Return spring for a small hand lever on a toy. The lever swings 110° and must come back from anywhere.

At rest we want at least 10 N mm, and at full swing no more than 55, so that a baby can still push it. The spring is wound by 45° when it is fitted. It surrounds a sleeve 9.5 across, inside a ring of 13.8 bore, with 8 mm of length between the head and the lever's ribs. The ring turns with the lever; it begins 1.7 from the head, which leaves room for the inner leg, and a gap of 42° in it lets the outer leg through. The end next to the head stays still, against a ramp that begins 9.6 from the axis. The outer end is driven by a block that begins 12 from the axis; nothing else may be in reach beyond radius 16. Seen from outside, facing the head, the lever swings clockwise, and at rest the block's face stands 250° clockwise from the ramp's. It works indoors, dry, many times a day. Yearly need: 150,000.

The lever turns and the room is a short ring round a sleeve, which suits a torsion spring wound from steel wire on a spring former.

The wire is 0.8 and the mean diameter 12, with 6.4 turns as fitted. Free, it has 6.275 turns of mean diameter 12.24, and it must be formed to that shape: a spring formed as drawn would have no torque at rest. The rate is 206,000 × 0.8⁴ / (64 × 12.24 × 6.275) = 17.2 N mm per radian. That gives about 13.5 N mm at 45° of winding and 46.4 at 155°, inside both limits. The highest bending stress is 32 × 46.4 / (π × 0.8³) = 923 MPa, which spring wire of this size carries.

The swing winds the coil tighter. It shrinks to about 10.6 inside at full stroke and still clears the sleeve. A pitch of 0.95 leaves the turns 0.15 apart, and the coil is 6.9 long.

Both legs are straight tangents, 9.6 and 12.5 long. Their tips reach radii 11.3 and 13.9, almost 2 mm over the ramp and the block.

The part in FreeCAD (millimetres):

```python
"""Lever spring, drawn as fitted, wound by 45°; free, its coil turns through 2259° at a mean diameter of 12.24.

z runs outward from the end next to the head."""

import FreeCAD as App
import Part
from FreeCAD import Vector

COIL_WIRE = 0.8
COIL_R = 6
COIL_PITCH = 0.95
COIL_LEGS = (9.6, 12.5)
COIL_ANGLE = 2304


def coil_path():
    """The lever spring's middle line, about z: a leg, the coils and a leg."""
    coils = Part.makeHelix(COIL_PITCH, COIL_PITCH * COIL_ANGLE / 360, COIL_R, 0, True).Edges[0]
    ends = (coils.FirstParameter, coils.LastParameter)
    start, end = (coils.valueAt(k) for k in ends)
    tangents = [coils.tangentAt(k) for k in ends]
    first, last = (Vector(t.x, t.y, 0).normalize() * leg for t, leg in zip(tangents, COIL_LEGS))
    return [Part.makeLine(start - first, start), coils, Part.makeLine(end, end + last)]


edges = coil_path()
path = Part.Wire(edges)
leg = edges[0]
section = Part.Wire(Part.Circle(leg.valueAt(leg.FirstParameter), leg.tangentAt(leg.FirstParameter), COIL_WIRE / 2).toShape())
spring = path.makePipeShell([section], True, False)

result = spring
Part.show(result)
```
